- Slows the pressure pulses from an engine's manifold before they reach a gauge's sensing tube, so the needle can be read.
- Sits in the gauge's brass inlet: a bore 5 mm H7, 5 mm deep from the end face, with a 0.3 mm lead-in chamfer. Beyond it the bore narrows to 4.8 mm.
- Nothing may stand out of the end face, where the line adapter screws on.
- Air must pass only through the restriction. No passage under 0.3 mm, or dirt and oil mist will block it.
- Pressure from full vacuum to 45 psi, pulsing; 50 psi at test. Temperature -46 to 71 °C.
- 20,000 a year.

A plain plug with a small hole is enough, turned, drilled and parted from C360 brass bar. It expands with the brass inlet, so the fit holds in heat and cold.

The outside is 5.03 mm h7. In the H7 bore that gives 0.006 to 0.03 mm of interference, which seals the rim. Even 50 psi across the whole face pushes with only 0.345 x 19.6 = 6.8 N. At 4 mm long the plug sits flush and stops 1 mm short of the step. Both ends have 0.3 mm chamfers, so it goes in either way round.

The orifice is 0.5 mm, above the blocking limit. Drilled through the full length it would be eight diameters deep, which breaks small drills. A 2 mm hole from one end leaves only about 1.5 mm of fine bore. How well it calms a slow idle needs a test; a smaller hole would damp more but block sooner.

The part in FreeCAD (millimetres):

```python
"""Restrictor."""

import FreeCAD as App
import Part
from FreeCAD import Vector

PLUG_LEAD = 0.3
PLUG_D = 5
PLUG_L = 4
PLUG_CUP = 2
ORIFICE_D = 0.5
TIGHT = 0.03


def drilled(diameter, start, end):
    """A blind hole along z, with the drill's point."""
    point = 0.3 * diameter
    bore = Part.makeCylinder(diameter / 2, end - start, Vector(0, 0, start))
    tip = Part.makeCone(diameter / 2, 0, point, Vector(0, 0, end))
    return bore.fuse(tip)


plug = Part.makeCylinder((PLUG_D + TIGHT) / 2, PLUG_L)
rims = [e for e in plug.Edges if isinstance(e.Curve, Part.Circle)]
plug = plug.makeChamfer(PLUG_LEAD, rims)
plug = plug.cut(drilled(PLUG_CUP, 0, PLUG_L / 2))
plug = plug.cut(Part.makeCylinder(ORIFICE_D / 2, PLUG_L))

result = plug.removeSplitter()
Part.show(result)
```
